- One limb of a six-legged robot. It turns on a servo horn at its upper axis and carries the next servo at its lower axis, 75 mm further down. The same piece must serve left and right, thigh and shank.
- Datum: upper axis, x down the leg, inboard face.
- Horn: disc 26 mm across and 3 thick, its outer face 5 mm from the datum face; hub 8.5; four M2 threads on an 18 mm circle.
- Servo: put in from inboard, shaft at x 75. Case up to 41 x 20.2, centred at x 64. Ears 54 long, with four holes on 48 x 10. A gusset 1.5 wide and 1.5 high stands on each ear's outboard side.
- The next limb turns 8.5 mm outboard of the datum face.
- Worst load, as a thigh: the tyre, 185 mm below the upper axis and 20 mm outboard of the datum face, takes 15.2 N upward and 13 N sideways.
- Keep it light: the hips have little torque to spare.
- 120 a year.

Light, stiff enough and the same everywhere: a flat bar of acetal, 121.5 x 35 x 5 mm, weighing about 18 g. Aluminium would be 34 g. It is milled from sheet, then turned over for the holes and slots on the other face.

The horn sits in a 3 mm recess, flush outside, and four countersunk screws come through the 2 mm floor behind it. The servo drops into a 41.5 x 21 cut-out. A slot 3.5 wide and 2 deep under each ear takes the gusset, so the ears lie flat. Their screws go into M2.5 threads through the full 5 mm, and the outside stays free for the next limb.

An 11 x 21 window lies between horn and servo. Beside it two strips of 7 x 5 mm remain, the weakest place under side load. With levers to the window's top and the link's mid-plane: 13 x 168.5 + 15.2 x 17.5 = 2,456 N mm on 58 mm³, or 42 MPa against a yield near 65. Inside corners have a 1.6 mm radius.

CAD program (build123d, mm):

```python
"""Leg link. Upper and lower links are alike, left and right. x runs down the leg, z = 0 is the inboard face."""

from build123d import *

LINK_PITCH = 75  # hip to knee, and knee to axle
LINK_WIDTH = 35
LINK_THICK = 5
LINK_TAIL = 29  # beyond the lower axis
WINDOW_LENGTH, WINDOW_WIDTH, WINDOW_AT = 11, 21, 22
CUTOUT_LENGTH, CUTOUT_WIDTH = 41.5, 21  # takes standard servo cases up to 41 x 20.2
GUSSET_SLOT_WIDTH, GUSSET_SLOT_DEPTH = 3.5, 2  # under each ear of the servo, so that it lies flat
CORNER_R = 1.6  # inside corners of the window and the cut-out
EDGE_BREAK = 0.3
M2_5 = 2.5
M2_CLEAR = 2.4
M2_SINK_D = 4.5
CASE_AT = 11  # middle of the case, from the shaft
EAR_SPAN = 54
EAR_PITCH_X = 48
EAR_PITCH_Y = 10
DISC_D, DISC_THICK, DISC_PCD = 26, 3, 18
HUB_CLEAR_D = 9
SEAT_PLAY = 0.2
HORN_SCREWS = 4


def ear_holes():
    return [(CASE_AT + i * EAR_PITCH_X / 2, j * EAR_PITCH_Y / 2) for i in (-1, 1) for j in (-1, 1)]


def horn_holes(circle):
    return [(p.position.X, p.position.Y) for p in PolarLocations(circle / 2, HORN_SCREWS, start_angle=45)]


def link_ear_holes():
    return [(LINK_PITCH - x, y) for x, y in ear_holes()]


centres = LINK_PITCH + LINK_TAIL - LINK_WIDTH / 2
with BuildPart() as link:
    with BuildSketch():
        with Locations((centres / 2, 0)):
            SlotCenterToCenter(centres, LINK_WIDTH)
        with Locations((WINDOW_AT, 0)):
            RectangleRounded(WINDOW_LENGTH, WINDOW_WIDTH, CORNER_R, mode=Mode.SUBTRACT)
        with Locations((LINK_PITCH - CASE_AT, 0)):  # standard servo case
            RectangleRounded(CUTOUT_LENGTH, CUTOUT_WIDTH, CORNER_R, mode=Mode.SUBTRACT)
    extrude(amount=LINK_THICK)
    with Locations(Plane.XY.offset(LINK_THICK)):
        CounterBoreHole(HUB_CLEAR_D / 2, (DISC_D + SEAT_PLAY) / 2, DISC_THICK)  # floor behind the disc
        with Locations(*link_ear_holes()):
            Hole(M2_5 / 2)
    mouth = [e for e in link.edges().filter_by(GeomType.CIRCLE).group_by(Axis.Z)[-1] if abs(e.radius - DISC_D / 2) < 1]
    cutout = link.faces().sort_by(Axis.Z)[0].inner_wires().sort_by(SortBy.LENGTH)[-1]
    chamfer([*mouth, *cutout.edges()], EDGE_BREAK)
    with BuildSketch():
        with Locations((LINK_PITCH - CASE_AT, 0)):  # gussets of a standard servo's ears
            SlotOverall(EAR_SPAN, GUSSET_SLOT_WIDTH)
    extrude(amount=GUSSET_SLOT_DEPTH, mode=Mode.SUBTRACT)
    with Locations(Plane.XY.reverse()):
        with Locations(*horn_holes(DISC_PCD)):
            CounterSinkHole(M2_CLEAR / 2, M2_SINK_D / 2, counter_sink_angle=90)

result = link.part
```
